At the front of a small classroom robot, this part holds a 9.5 mm steel ball that rolls freely in any direction and can't drop out when the robot is lifted. Its seat is a flat face, and the ball's lowest point lies 10.2 mm below it; the seat slopes about 4° to the floor. Two screws come up from the floor's side, 13.46 mm apart and centred on the ball, with heads 4.2 mm wide and 1.6 mm high. They are 11.1 mm long, and 8.0 mm of that is taken above the seat. The ball carries up to 1.1 N while driving and 12 N when someone presses on the robot. Annual quantity: 2,000, used on dry, smooth floors.

The ball should snap in and then slide against its holder, so I choose acetal: springy, with low friction on steel. It is injection moulded.

The socket is 9.7 mm across, which gives the ball 0.2 mm of play. Its mouth narrows to 9.22 mm, so each finger gives way by 0.14 mm as the ball goes in. Pressed upward, the ball bears on the ring round a 4 mm hole.

The screw heads overlap the cup's 12.2 mm wall, so it is cut away 4.6 mm wide at both screws. Two 1 mm slits at right angles complete four sprung fingers. The flange is 2.2 mm thick, which leaves 0.9 mm of screw beyond the nut.

The cup is 7.7 mm high. With the slope, its lip clears the floor by about 2 mm, enough for smooth floors only. In the mould, slides form the fingers' backs and leave first, so the fingers can spread off the ball-shaped core.

The part in OpenSCAD (millimetres):

```openscad
// Caster cup. Its seat lies at z = 0, and +z points down toward the floor.

$fn = 96;
eps = 0.001;

DRAFT = 1;
ROOT_RADIUS = 0.4;
CASTER_SCREW_SPAN = 13.46;
BALL_D = 9.5;
CASTER_H = 10.2;  // from the seat to the ball's lowest point
CUP_D = 12.2;
CUP_H = 7.7;
CUP_FLANGE = 2.2;
CUP_EAR_D = 5.6;
SOCKET_D = 9.7;
SOCKET_RISE = 0.08;
MOUTH_D = 9.22;
SEAT_D = 4;
CUP_GAP = 4.6;
CUP_SLIT = 1.0;
CUP_LEAD_IN = 0.25;
BALL_Z = CASTER_H - BALL_D / 2;
SCREW_HOLE = 2.4;
CASTER_HOLES = [for (side = [-1, 1]) [0, side * CASTER_SCREW_SPAN / 2]];

centre = BALL_Z + SOCKET_RISE;
r = SOCKET_D / 2;

// How far a drafted wall leans over a height.
function lean(height) = height * tan(DRAFT);

// The cup's flange: a round, an ear at each screw, and tangents between them.
module flange() {
    hull() {
        cylinder(h = CUP_FLANGE, r1 = CUP_D / 2, r2 = CUP_D / 2 - lean(CUP_FLANGE));
        for (p = CASTER_HOLES)
            translate(p)
                cylinder(h = CUP_FLANGE, r1 = CUP_EAR_D / 2, r2 = CUP_EAR_D / 2 - lean(CUP_FLANGE));
    }
}

// A drafted slot across the cup, with rounded roots; its top corners lie above the cup.
module gap(wide) {
    top = CUP_H + 2 * ROOT_RADIUS;
    flare = lean(top - CUP_FLANGE);
    linear_extrude(2 * CUP_D, center = true)
        offset(r = ROOT_RADIUS) offset(delta = -ROOT_RADIUS)
            polygon([
                [wide / 2, CUP_FLANGE - eps],
                [wide / 2 + flare, top],
                [-wide / 2 - flare, top],
                [-wide / 2, CUP_FLANGE - eps]
            ]);
}

// room for the screw heads, and a slit: four sprung fingers
module fingers() {
    difference() {
        translate([0, 0, CUP_FLANGE])
            cylinder(h = CUP_H - CUP_FLANGE,
                     r1 = CUP_D / 2 - lean(CUP_FLANGE), r2 = CUP_D / 2 - lean(CUP_H));
        rotate([90, 0, 0]) gap(CUP_GAP);
        rotate([90, 0, 90]) gap(CUP_SLIT);
    }
}

// socket for a 9.5 ball, with its lip and lead-in
module socket() {
    seat_angle = -acos(SEAT_D / 2 / r);
    mouth_angle = acos(MOUTH_D / 2 / r);
    steps = 40;
    rotate_extrude()
        polygon(concat(
            [[0, -eps], [SEAT_D / 2, -eps]],
            [for (i = [0 : steps])
                let (a = seat_angle + (mouth_angle - seat_angle) * i / steps)
                [r * cos(a), centre + r * sin(a)]],
            [[MOUTH_D / 2 + CUP_LEAD_IN, CUP_H],
             [MOUTH_D / 2 + CUP_LEAD_IN, CUP_H + eps],
             [0, CUP_H + eps]]
        ));
}

difference() {
    union() {
        flange();
        fingers();
    }
    socket();
    for (p = CASTER_HOLES)
        translate([p[0], p[1], -eps])
            cylinder(h = CUP_FLANGE + 2 * eps, r = SCREW_HOLE / 2);
}
```
